- Hinge pin of a brace's outer ankle. It also centres the spring that lifts the toes, and carries the magnet of an angle sensor.
- Datum: outer face of the foot bracket, a 4 mm sheet with a 7 mm hexagon hole. An M5 × 10 screw comes through from behind.
- On the pin, from the datum out: a 1 mm thrust washer, then an 8.8 mm yoke with a lined bush, 12 mm bore and 9 long, whose 1 mm flange faces outward. The yoke swings 35° and must not come off.
- Torsion spring: mean diameter 27, wire 2.8, four turns, from 9.9 to 24.4 mm. It pushes sideways as it winds, and must not walk off.
- Magnet 6 × 2.5, glued, facing a sensor board whose underside is at 25.8 mm. The pin must not turn in the bracket.
- Load: 2120 N from the yoke.
- 30 a year.

The magnet sits in the pin itself, so ordinary steel would draw off its field. Stainless 303 is practically non-magnetic, turns well and does not rust under the bush.

A milled hexagon, 6.95 mm across and 3.8 mm long, stops rotation, and the M5 screw pulls the shoulder against the bracket. The journal is 11.97 mm across and 10.9 mm long, 0.1 mm more than washer, yoke and flange together, so the joint turns freely. The load acts at the bush's middle, about 6.3 mm above the shoulder. With the thread bored out, that bends the pin to about 82 MPa. The M5 clamp at the shoulder is the closer limit and needs a test.

Next comes a 22 mm arbor, 13.6 mm long. It retains the yoke and fits inside the spring's 24.2 mm bore. A thin 29 mm flange keeps the coil on. The top is at 25.3 mm, 0.5 mm below the board, with the magnet flush in a 6.1 mm pocket.

The model, in CadQuery:

```python
"""Spring pin. The outer ankle's pin: its head is the spring's arbor, and holds the magnet."""

import math

import cadquery as cq

PITCH = {2: 0.4, 2.5: 0.45, 3: 0.5, 4: 0.7, 5: 0.8}
LINK_T = 8.8  # thickness of the yoke
MAGNET_D, MAGNET_H = 6, 2.5  # magnetised across their diameter
PIN_D = 12
PIN_PLAY = 0.03
END_FLOAT = 0.1
HEX, HEX_PLAY, SPIGOT_L = 7, 0.05, 3.8  # the pin stands in the bracket's hexagon hole
BUSH_FLANGE_T = 1
WASHER_T = 1
PIN_THREAD = 11.5
ARBOR, ARBOR_FLANGE = (22, 13.6), (29, 0.8)  # the flange keeps the spring on

PIN_L = WASHER_T + LINK_T + BUSH_FLANGE_T + END_FLOAT


def shoulder_pin(length, *heads):
    """Its hexagon spigot lies in a sheet below z = 0, and an M5 screw draws the shoulder down."""
    pin = cq.Workplane("XY").polygon(6, (HEX - HEX_PLAY) / math.cos(math.pi / 6)).extrude(-SPIGOT_L)
    for diameter, height in [(PIN_D - PIN_PLAY, length), *heads]:
        pin = pin.faces(">Z").workplane().circle(diameter / 2).extrude(height)
    return (
        pin.faces(">Z").edges().chamfer(0.3)
        .faces("<Z").workplane().hole(5, PIN_THREAD)
        .faces("<Z").workplane().hole(5 - PITCH[5], PIN_THREAD + 3 * PITCH[5])
    )


pin = (
    shoulder_pin(PIN_L, ARBOR, ARBOR_FLANGE)
    .faces(">Z").workplane().hole(MAGNET_D + 0.1, MAGNET_H)
)

result = pin
```
